An instrument bar has to tilt about a round actuator housing, and this piece joins the two. Datum: the tilt axis, along y, at the housing's middle; x aft, z up.

The housing is 90 mm in diameter about the axis, with faces at y ±43. On the right an actuator shaft of 20 mm sticks out to y 61 and must be gripped. On the left a fixed pin carries a bush of 20 mm outside, with a 1 mm flange against the housing; it must stay round. A cap 12 mm thick closes each seat from below, centred on y ±50.5, with M5 screws at x ±21; its upper face is at z −0.5. The bar is 62 mm wide, its underside at z 88, with M8 screws at x ±19, y ±78.

Bar and instruments weigh 16 kg, centred 125 mm to the left. Peak torque is 18 N m. A zinc anode needs an M6 thread. Sea water; five a year.

One block of aluminium makes bridge and cheeks without a joint. It is profiled on the mill, the shaft seats are cut from the sides, and it is hard anodised with its threads masked, because the coat insulates and the anode's screw must meet bare metal.

The bridge's underside is at z 51, 6 mm over the housing. Its top widens to y ±88 to take the bar's screws in 17 mm threads.

The cheeks are 12 mm thick and start at y ±44.5, which leaves 1.5 mm beside the housing for the bush's flange. Each has a half-round seat of 20 mm. The right one ends 0.5 mm above the axis, so its cap stays 1 mm off and squeezes the shaft. The left one ends 0.5 below, where the cap seats on it and leaves the bush round.

The off-centre load makes 16 × 9.81 × 0.125 = 20 N m. Over 101 mm between the cheeks that is a couple of 194 N, which with half the weight puts about 270 N on the left seat.

CAD program (CadQuery, mm):

```python
"""Yoke. The tilt axis is y. The right cap squeezes the shaft; the left one seats on its cheek, so that the bush stays round."""

import cadquery as cq

LEFT, RIGHT = -1, 1
SIDES = {LEFT: "left", RIGHT: "right"}
PITCH = {3: 0.5, 4: 0.7, 5: 0.8, 6: 1, 8: 1.25, 10: 1.5}
TAP_DRILL = {3: 2.5, 4: 3.3, 5: 4.2, 6: 5, 8: 6.8, 10: 8.5}
SERVO_SHAFT = (20, 32)
YOKE_ANODE = (40, 70)
COVER_D = 88
CHEEK_Y = (44.5, 56.5)
CHEEK_SCREW_X = 21
BAR_W = 62
BAR_T = 12
BAR_TOP = 100
BAR_BOLTS = [(i * 19, j * 78) for i in (-1, 1) for j in (-1, 1)]
SPLIT = 0.5  # the right cheek ends this far above the tilt axis, the left one this far below


def tap(part, face, spots, size, depth):
    """A blind thread, drilled two pitches deeper."""
    return (
        part.copyWorkplane(face)
        .pushPoints(spots)
        .hole(size, depth)
        .copyWorkplane(face)
        .pushPoints(spots)
        .hole(TAP_DRILL[size], depth + 2 * PITCH[size])
    )


CHEEK_MID = sum(CHEEK_Y) / 2

(inner, outer), top, wide = CHEEK_Y, BAR_TOP - BAR_T, BAR_BOLTS[-1][1] + 10


def half(s):
    """Corners (y, z) on side s, from the bar down round the cheek."""
    return [
        (s * wide, top),
        (s * wide, 52),
        (s * outer, 12),
        (s * outer, s * SPLIT),
        (s * inner, s * SPLIT),
        (s * inner, COVER_D / 2 + 7),
    ]


yoke = (
    cq.Workplane("YZ")
    .polyline(half(RIGHT) + half(LEFT)[::-1])
    .close()
    .extrude(BAR_W / 2, both=True)
)
# outer corners of the arms, then the inner ones under the bar
yoke = (
    yoke.edges("|X")
    .filter(lambda e: abs(e.Center().y) > outer - 1 and 1 < e.Center().z < top - 1)
    .fillet(12)
)
yoke = (
    yoke.edges("|X")
    .filter(lambda e: abs(e.Center().y) < inner + 1 and e.Center().z > 1)
    .fillet(8.5)
)

yoke = yoke.cut(cq.Workplane("XZ").circle(SERVO_SHAFT[0] / 2).extrude(wide, both=True))
yoke = tap(yoke, cq.Workplane("XY", origin=(0, 0, top)), BAR_BOLTS, 8, 17)
for s in SIDES:
    cheek = cq.Workplane("YX", origin=(0, 0, s * SPLIT))
    yoke = tap(yoke, cheek, [(s * CHEEK_MID, i * CHEEK_SCREW_X) for i in SIDES], 5, 12)
yoke = tap(yoke, cq.Workplane("YZ", origin=(BAR_W / 2, 0, 0)), [YOKE_ANODE], 6, 12)

result = yoke
```
